At the idle end of a belt conveyor, a steel drum turns on a fixed axle. Your part sits in each end of the drum and carries the bearing.

The drum's end has a bore of 82 H7, 25 mm deep, ending in a step down to 80 mm. The bearing is a sealed 6204 with C3 play: 20 mm bore, 47 mm outside, 14 mm wide. Its outer face must lie 7 mm inside the drum's end. The axle is 25 mm thick inboard of the bearing.

Belt tension puts 600 N on each bearing, in a direction that stays fixed while the drum turns, at about 35 rpm. The drum must run true, or the belt wanders. It works in a dry hall. Make 200 a year.

Because the load stands still while the outer ring turns, that ring would creep in a loose bore. It therefore gets a tight transition fit: M7, drawn at 46.99 mm. The rim is held to r6 in the drum's H7 bore, so it is always 0.016 to 0.073 mm tight and needs no weld or screws.

The hub is a plain S235 ring, 18 mm wide, which fills the space from the drum's step to the bearing's outer face. The bearing seat is 14 mm deep. The remaining 4 mm forms a shoulder with a 41 mm bore: it stops the outer ring and clears the 25 mm axle.

Rim and bearing seat are turned in one chucking, since any offset between them shows up as run-out at the belt. Small lead-ins help both fits to start straight. Zinc is kept off the seats.

The part in CadQuery (millimetres):

```python
"""Tail hub. z = 0 is its inner face, at the drum's step; z runs out toward the drum's end."""

import cadquery as cq

DRUM_SEAT = 82
TAIL_BEARING = (20, 47, 14)  # 6204: bore, outside, width
TAIL_SEAT = (TAIL_BEARING[1] - 0.01, TAIL_BEARING[2])  # M7 bore for the turning outer ring
HUB_W = 18
HUB_PRESS = 0.06
HUB_BORE = 41
LEAD_IN = 0.5

seat, width = TAIL_SEAT
hub = (
    cq.Workplane("XY")
    .circle((DRUM_SEAT + HUB_PRESS) / 2)
    .extrude(HUB_W)
    .faces("<Z")
    .edges()
    .chamfer(LEAD_IN)
    .faces(">Z")
    .workplane()
    .cboreHole(HUB_BORE, seat, width)
    .faces(">Z")
    .edges()
    .chamfer(LEAD_IN)
)

result = hub
```
